Near the top of a small valve's neck, this bearing guides a 13.9 mm stem that turns a quarter turn by hand, and it is also the wall against which the stem's two O-rings seal. It goes from above into a 22 mm H7 bore in cast iron and stops on a ledge round a 20.5 mm hole; measured up from that ledge, the O-rings (2 mm cord in 10.7 mm grooves) sit at 5.65 and 12.65 mm, and a circlip on the stem must rest on the bush at 20 mm. The stem is pushed in from above with its O-rings already on, with grease once at assembly; 5,000 are needed a year.

Bronze runs well on a steel stem with one greasing, and a plain sleeve is quickest turned from bar, with bore and outside in one chucking.

The length is 20 mm, from ledge to circlip. The outside is 22.04 mm to h6, so it is tight in any H7 bore. A taper 0.4 mm deep and 1.5 mm long at the foot starts it straight under a hand press. The bore is turned to 14.04 mm, because pressing closes it to about 14 mm. The stem then has 0.1 mm of play, and the O-rings are squeezed by 17.5%.

The upper mouth matters most. An O-ring in its groove stands 14.7 mm across, wider than the bore. So the mouth opens to 15.3 mm and narrows over 2 mm, which presses the ring in gently where a square edge would shave it.

The model, in FreeCAD:

```python
"""Top bush."""

import FreeCAD as App
import Part
from FreeCAD import Vector

TOP_SEAT = 22
MOUTH_EDGE = 0.3
STEM_D = 14
PRESS = 0.04
BUSH_L = 20
PRESS_LEAD, SEAL_LEAD = (0.4, 1.5), (0.65, 2)  # lead-ins at the foot and in the upper mouth: depth, length


def bush_outline(seat, bore, length, mouth):
    """(diameter, height) up the outside and up the bore. The bore is as much over size as pressing closes it."""
    seat, bore = seat + PRESS, bore + PRESS
    return ([(seat - 2 * PRESS_LEAD[0], 0), (seat, PRESS_LEAD[1]), (seat, length)],
            [(bore + 2 * MOUTH_EDGE, 0), (bore, MOUTH_EDGE), (bore, length - mouth[1]), (bore + 2 * mouth[0], length)])


TOP_BUSH = bush_outline(TOP_SEAT, STEM_D, BUSH_L, mouth=SEAL_LEAD)


def bush(outside, inside):
    points = [Vector(d / 2, 0, z) for d, z in outside + inside[::-1]]
    profile = Part.Face(Part.makePolygon(points + points[:1]))
    return profile.revolve(Vector(0, 0, 0), Vector(0, 0, 1), 360)


result = bush(*TOP_BUSH)
Part.show(result)
```
